Design the carrier for the hydraulic motor that swings a forklift's forks. It lies on two level ledges inside an arm whose walls are 208 mm apart. Each ledge is 40 mm wide, stands against a wall, and runs from 90 to 220 mm behind the forks' pivot axis. The motor's axis must end up 137.5 mm behind the pivot, adjustable to set the gear mesh and then fixed. Its flange is 140 mm square, with a 125 mm spigot and four M12 screws on a 160 mm circle. Its pinion, 95 mm over the tips, hangs below. Torque reaches 820 N m, with 19 kN at the teeth. On the pivot, a 105 mm nut rises 12 mm above the ledges. A sensor bracket over it needs M6 fixings 70 mm to each side. 120 a year.

The motor has to be shifted to set the mesh and then never move again. So the carrier is a loose plate of 19 mm S355, laser-cut, with 2 mm free at each wall.

Four 11 mm holes take M10 screws into the ledges, with 0.5 mm of play for adjustment. Their friction is about 4 x 27 x 0.12 = 13 kN, less than the 19 kN at the teeth. Two reamed 8 mm dowel holes, pinned once the mesh is right, take the rest and bring the plate back to the same place after a repair.

A 125.4 mm hole centres the motor's spigot. The 95 mm pinion passes through it, so motor and pinion drop in together. A 110 mm hole clears the pivot's nut, and 20 mm of metal stays between the two openings. The plate is thick enough to be tapped for the M12 and M6 screws directly. The front corners are rounded to 65 mm.

The part in FreeCAD (millimetres):

```python
"""Motor shelf. It lies on two ledges, 2 clear of each side, and is dowelled once the mesh is set.

The forks' pivot axis is at x = 0, y = 2705, and the motor lies behind it, toward -y. The underside, on the ledges, is z = 0.
"""

import math
import FreeCAD as App
import Part
from FreeCAD import Vector

T16 = 15.88
T19 = 19.05
DOWEL = (8, 30)
ARM_X = 120
PIVOT_Y = 2705
ARM_IN = ARM_X - T16
SWING_MODULE = 5
SWING_TEETH = 38
SWING_PINION_TEETH = 17
SWING_MOTOR_Y = PIVOT_Y - SWING_MODULE * (SWING_TEETH + SWING_PINION_TEETH) / 2


def grid(us, vs):
    return [(u, v) for u in us for v in vs]


def pair(u):
    return (-u, u)


def ring(diameter, count, start=0, at=(0, 0)):
    turns = [math.radians(start + 360 * k / count) for k in range(count)]
    return [(at[0] + diameter / 2 * math.cos(a), at[1] + diameter / 2 * math.sin(a)) for a in turns]


def plate(blank, t, holes=()):
    """A flat piece from z = 0 to t; holes are (diameter, places)."""
    drills = [Part.makeCylinder(diameter / 2, t + 2, Vector(u, v, -1)) for diameter, places in holes for u, v in places]
    return blank.cut(drills)


def moved(places, by):
    return [(u + by[0], v + by[1]) for u, v in places]


SWING_FIX = ring(160, 4, 45)
LEDGE_Y = PIVOT_Y - 155
LEDGE_X = 80
SHELF_BOLTS, SHELF_DOWELS = grid(pair(LEDGE_X), (LEDGE_Y - 48, LEDGE_Y + 48)), grid(pair(LEDGE_X), (LEDGE_Y,))
ENCODER_PLATE_SCREWS = grid(pair(70), (0,))

half = ARM_IN - 2
holes = [(125.4, [(0, SWING_MOTOR_Y)]), (12, moved(SWING_FIX, (0, SWING_MOTOR_Y))), (110, [(0, PIVOT_Y)]), (6, moved(ENCODER_PLATE_SCREWS, (0, PIVOT_Y))), (11, SHELF_BOLTS), (DOWEL[0], SHELF_DOWELS)]

blank = Part.makeBox(2 * half, 228 + 78, T19, Vector(-half, PIVOT_Y - 228, 0))
corners = [e for e in blank.Edges if e.BoundBox.ZLength > T19 / 2 and e.CenterOfMass.y > PIVOT_Y]
blank = blank.makeFillet(65, corners)

result = plate(blank, T19, holes)
Part.show(result)
```
